Children aged eight and up lock their savings in a toy robot with this key. One comes with each robot, 100,000 a year.

- The lock's barrel has a plain slot, 3.1 x 5.9 mm and 2.6 deep, flush with the surface round it.
- A quarter turn locks or unlocks; it needs up to 0.1 N m.
- Small fingers must get a firm grip, with their knuckles clear of the robot's back.
- It should hang on a 2 mm cord.
- It will be dropped, trodden on and carried in pockets.

A plain slot needs only a plain blade: 2.8 x 5.6 mm, which leaves 0.15 mm of room all round. At 0.1 N m the blade sees 100 / (0.246 x 5.6 x 2.8²) = 9 MPa in torsion, little for acetal. I choose acetal because it is tough when trodden on and stands the light use in the slot.

The bow is 19 x 17 mm, so thumb and finger turn it with about 6 N each at its edges. Low ribs on one face help the grip. The blade stands 15 mm out of the bow and enters the slot by 2.6, so the fingers stay about 12 mm off the robot. An eye with a 2.6 mm hole takes the cord.

Blade and bow share one thickness, so the key is a flat moulding that fills evenly, from a simple two-part mould with no slides.

CAD program (build123d, mm):

```python
"""Key. A flat blade on a bow with an eye and a round ribbed pad."""

from build123d import *

KEY_BOW = 17
KEY_LONG = 38
KEY_BLADE = (2.8, 5.6)


def oblong(x0, x1, y0, y1, radius=0):
    return polygon([(x0, y0), (x1, y0), (x1, y1), (x0, y1)], radius)


def polygon(points, radius=0, inset=0):
    with BuildSketch() as sketch:
        Polygon(*points, align=None)
        if inset:
            offset(amount=-inset, kind=Kind.INTERSECTION)
        if radius:
            fillet(sketch.vertices(), radius)
    return sketch.face()


thick, wide = KEY_BLADE
with BuildPart() as key:
    with BuildSketch():
        RectangleRounded(KEY_BOW + 2, KEY_BOW, 4)
        add(oblong(0, KEY_LONG - KEY_BOW / 2 - 5, -wide / 2, wide / 2, 0.6))
        with Locations((-KEY_BOW / 2 - 2, 0)):
            Circle(3.2)
            Circle(1.3, mode=Mode.SUBTRACT)
    extrude(amount=thick)
    with BuildSketch(Plane.XY.offset(thick)):
        with GridLocations(2.4, 0, 5, 1):
            Rectangle(1.2, KEY_BOW)
        Circle(KEY_BOW / 2 - 2, mode=Mode.INTERSECT)
    extrude(amount=0.5)

result = key.part
```
